- Each foot of a toy robot rests on a driven axle in front and on this free roller under the heel.
- Datum: the roller's axis, 7 mm above the floor, at the middle of its width.
- It turns on a fixed steel pin of 2 mm.
- Two bosses of 4.6 mm hold the pin, with their faces 4.15 mm either side of the middle.
- The opening in the sole is 14.8 mm long and 8.3 mm wide, so its side walls are flush with the bosses' faces.
- The foot also turns on the spot, so the roller is dragged sideways.
- Load: about 1 N in play, 2.7 N when the robot rocks back on its heels. Speed 0.22 m/s, near 300 rpm.
- Hard floors and flat mats, dust, no grease.
- Quantity: 200,000 a year.

With the axis 7 mm up, the roller has to be 14 mm across. Grip is unwanted here, because it slides sideways whenever the robot turns, so it has no tyre. Acetal slides well on floors and runs dry on a steel pin, and the roller is one moulding.

The hub is 8 mm long and has 0.15 mm of play at each boss. It takes the side load on its ends and keeps the rim, which is 7.2 mm wide, away from the foot's walls. The bore is 2.2 mm: loose enough to turn with some dust in it.

The rim is crowned by 0.15 mm on the radius. It touches the floor near its middle, and its edges do not catch while it is dragged round.

A solid roller would shrink unevenly. Hub and rim are joined by a 1.6 mm web instead, and the rim is about as thick, so it comes out round. The shape is the same from both sides and cannot be fitted the wrong way.

CAD program (CadQuery, mm):

```python
"""Idler roller."""

import cadquery as cq

ROLLER_D = 14
ROLLER_WIDE = 8
SHAFT_D = 2


def bore(d, start, end):
    """A bore along Z with a lead-in at each end."""
    return (
        cq.Workplane("XZ")
        .polyline([(0, start), (d / 2 + 0.2, start), (d / 2, start + 0.3), (d / 2, end - 0.3), (d / 2 + 0.2, end), (0, end)])
        .close()
        .revolve(360, (0, 0, 0), (0, 1, 0))
    )


r, w = ROLLER_D / 2, ROLLER_WIDE / 2
roller = (
    cq.Workplane("XZ")
    .polyline([
        (0, -w), (2.4, -w), (2.5, -0.8), (r - 1.7, -0.8), (r - 1.6, 0.4 - w), (r - 0.15, 0.4 - w), (r, 0), (r - 0.15, w - 0.4),
        (r - 1.6, w - 0.4), (r - 1.7, 0.8), (2.5, 0.8), (2.4, w), (0, w),
    ])
    .close()
    .revolve(360, (0, 0, 0), (0, 1, 0))
    .cut(bore(SHAFT_D + 0.2, -w, w))
)

result = roller
```
